- Purpose: a shield on the left of a circular blade, fixed under a saw table that rises 49.7 mm above the blade's housing. A 12 mm finger must not reach the teeth through the gap.
- Datum: blade's plane x = 0 (left negative), blade's axis y = 0 (rear positive), the table's screw bosses z = 0.
- Bosses: M4 at x = -30, y = -148, -38, 32 and 132.
- The housing's top edge lies 6 mm below the bosses with the table down, and 10 mm below beside each screw.
- With the table down the shield stands in an opening in the housing, which reaches x = -18.5 on the left and runs from y = -164 to 192.
- At the height of the shield the teeth reach y = -148. A knife behind the blade reaches y = 187, and its screw heads x = -8.
- A separate shield on the right has its inner face at x = 11.5. This part also closes the front and rear of the channel between them.
- Sawdust, no working load.
- 4,000 a year, without press tools.

A thin wall with few bends suits 1.2 mm DC01 sheet, laser-cut, folded and powder-coated.

The wall hangs 50 mm below the bosses. With the table right up, the housing's edge is 55.7 mm below them, so 5.7 mm stays open, or 9.7 mm beside the screws. Both are under 12 mm. A 40 mm wall would leave 15.7 mm.

The wall's inner face is at x = -14.8, almost 7 mm clear of the knife's screw heads. Its outer face, at x = -16, is 2.5 mm clear of the housing. At the top a 22 mm flange turns outward, away from the blade, with four 4.5 mm holes for the M4 screws.

Both ends turn inward across the channel, at y = -163 and y = 191, clear of the teeth and the knife, and 1 mm inside the housing's opening. They reach x = 10.7, which at the front leaves 0.8 mm to the right-hand shield. The wall runs 4 mm past the flange at each end, and the end folds start 4 mm below it, so the bends do not meet in a corner. Inner bend radii are 1.2 mm, equal to the sheet.

CAD program (FreeCAD, mm):

```python
"""Blade skirt. Here the blade's axis is at y = -237 and the table's screw bosses are at z = 102."""

import math

import FreeCAD as App
import Part
from FreeCAD import Vector

# inner face, -1 on the left, from and to, bottom and top, width
LEFT_SKIRT = dict(
    x=-14.8, side=-1, y=(-396, -50), z=(52, 102), flange=22, screws=[(-30, y) for y in (-385, -275, -205, -105)]
)
SKIRT_T, SKIRT_BEND, SKIRT_HOLE, SKIRT_RETURN = 1.2, 1.2, 4.5, 25.5


def angle_section(corner, u, v):
    """Sheet bent at a right angle: the outer corner, and how far each leg runs from it."""
    du, dv = Vector(u).normalize(), Vector(v).normalize()
    bend = SKIRT_BEND + SKIRT_T
    centre = corner + (du + dv) * bend
    to_corner = (du + dv) * (-1 / math.sqrt(2))

    outer_u, outer_v = corner + du * bend, corner + dv * bend
    inner_u, inner_v = outer_u + dv * SKIRT_T, outer_v + du * SKIRT_T
    end_u, end_v = corner + u, corner + v
    edges = [
        Part.LineSegment(end_u, outer_u),
        Part.Arc(outer_u, centre + to_corner * bend, outer_v),
        Part.LineSegment(outer_v, end_v),
        Part.LineSegment(end_v, end_v + du * SKIRT_T),
        Part.LineSegment(end_v + du * SKIRT_T, inner_v),
        Part.Arc(inner_v, centre + to_corner * SKIRT_BEND, inner_u),
        Part.LineSegment(inner_u, end_u + dv * SKIRT_T),
        Part.LineSegment(end_u + dv * SKIRT_T, end_u),
    ]
    return Part.Face(Part.Wire([edge.toShape() for edge in edges]))


def skirt_wall(x, side, y, z, flange, screws):
    """It hangs from the table beside the blade, and shuts the gap that opens as the table rises."""
    start, end = y
    bottom, top = z
    wall = angle_section(
        Vector(x, start, top), Vector(side * flange, 0, 0), Vector(0, 0, bottom - top)
    ).extrude(Vector(0, end - start, 0))
    holes = [
        Part.makeCylinder(SKIRT_HOLE / 2, SKIRT_T, Vector(screw_x, screw_y, top - SKIRT_T))
        for screw_x, screw_y in screws
    ]
    return wall.cut(holes)


SKIRT_END, SKIRT_END_TOP = 4, LEFT_SKIRT["z"][1] - 4  # the left skirt runs on past its flange, and turns in across both ends of the blade

result = skirt_wall(**LEFT_SKIRT)
for y, out in zip(LEFT_SKIRT["y"], (-1, 1)):
    skirt_end = angle_section(
        Vector(LEFT_SKIRT["x"] - SKIRT_T, y + out * SKIRT_END, LEFT_SKIRT["z"][0]),
        Vector(SKIRT_RETURN + SKIRT_T, 0, 0),
        Vector(0, -out * (SKIRT_END + 1), 0),
    ).extrude(Vector(0, 0, SKIRT_END_TOP - LEFT_SKIRT["z"][0]))
    result = result.fuse(skirt_end)
result = result.removeSplitter()

Part.show(result)
```
